A toothed belt links a camera crane's counterweight to its telescoping tubes, and this shaft carries the belt's rear pulley and takes the brake that damps the motion. Measured from the belt's centre, two 6000 bearings (10 mm bore, 8 mm wide) have their inner rings between 48 and 56 mm on either side. The pulley is 24 mm wide, centred, with a 12 mm bore and an M4 set screw. A brake pad 12 mm across closes from above and a fixed pad from below, both 25 mm to one side, on a surface 20 mm from the axis. The belt pulls with up to 650 N. The crane works outdoors. One per crane, 150 a year.

The brake needs a running surface 40 mm across. I turn it in one piece with the shaft, so the pulley's seat is the only joint that has to carry the braking torque. The drum is 20 mm wide, which leaves 4 mm on each side of the pad. The material is 420 stainless, because the rubbed surface can't keep a coating.

The pulley is pressed on from the long end, onto 12.04 mm, up to a 24 mm collar that sets it in line with the belt. The journals are 10 mm with a light press fit, and their shoulders at 48 mm locate the bearings. At the long end the pulley's lead-in has to stay off the shoulder: 0.5 mm cut into its edge would end the flat at 11.04 mm, and the bearing's inner ring, with a chamfer of at least 0.3 mm, would have 0.2 mm at best to seat on. So the 12.04 mm seat ends 13 mm from the belt's centre, in a taper 0.5 mm long, and the shaft runs on to the shoulder at 11.95 mm, over which the pulley slides freely. The shoulder's edge is broken by no more than 0.1 mm. Its flat then reaches 11.75 mm, and the ring has up to 0.57 mm to seat on.

The belt's pull bends the shaft most under the pulley: 650 N × 104 mm / 4 = 16.9 N m on 12 mm, or 99 N/mm². That is well inside what the steel bears. The long end is turned with the tailstock in support.

The model, in CadQuery:

```python
"""Tail shaft."""

import cadquery as cq

BEARINGS = {"6900": (10, 13.8, 22, 6), "6000": (10, 15.1, 26, 8), "6001": (12, 17.1, 28, 8), "6005": (25, 32, 47, 12), "32008": (40, 52, 68, 19)}  # bore, inner ring, outside, width
PRESS = 0.04
LEAD = 0.5
JOURNAL_FIT = 0.01
OUTER = (96, 116, 4, 4)
OUTER_SIDE = OUTER[0] / 2
PULLEY_W = 24
DRUM_D = 40
DRUM_Y = 25

TAIL_BORE, _, _, TAIL_WIDTH = BEARINGS["6000"]


def make_tail_shaft():
    """Carries the belt pulley and the brake drum."""
    end, r = OUTER_SIDE + TAIL_WIDTH, (TAIL_BORE + JOURNAL_FIT) / 2
    neck, seat, start = 11.95 / 2, 6 + PRESS / 2, -PULLEY_W / 2 - 1  # the pulley slides over the neck; its lead-in stays off the bearing's shoulder
    return (
        cq.Workplane("XZ")
        .polyline([
            (0, -end),
            (r - LEAD, -end), (r, -end + LEAD),
            (r, -OUTER_SIDE),
            (neck - 0.1, -OUTER_SIDE), (neck, -OUTER_SIDE + 0.1),
            (neck, start - LEAD),
            (seat, start),
            (seat, PULLEY_W / 2),
            (12, PULLEY_W / 2),
            (12, DRUM_Y - 10),
            (DRUM_D / 2 - LEAD, DRUM_Y - 10), (DRUM_D / 2, DRUM_Y - 10 + LEAD),
            (DRUM_D / 2, DRUM_Y + 10 - LEAD), (DRUM_D / 2 - LEAD, DRUM_Y + 10),
            (6.5, DRUM_Y + 10),
            (6.5, OUTER_SIDE),
            (r, OUTER_SIDE),
            (r, end - LEAD), (r - LEAD, end),
            (0, end),
        ])
        .close()
        .revolve(360, (0, 0), (0, 1))
    )


result = make_tail_shaft()
```
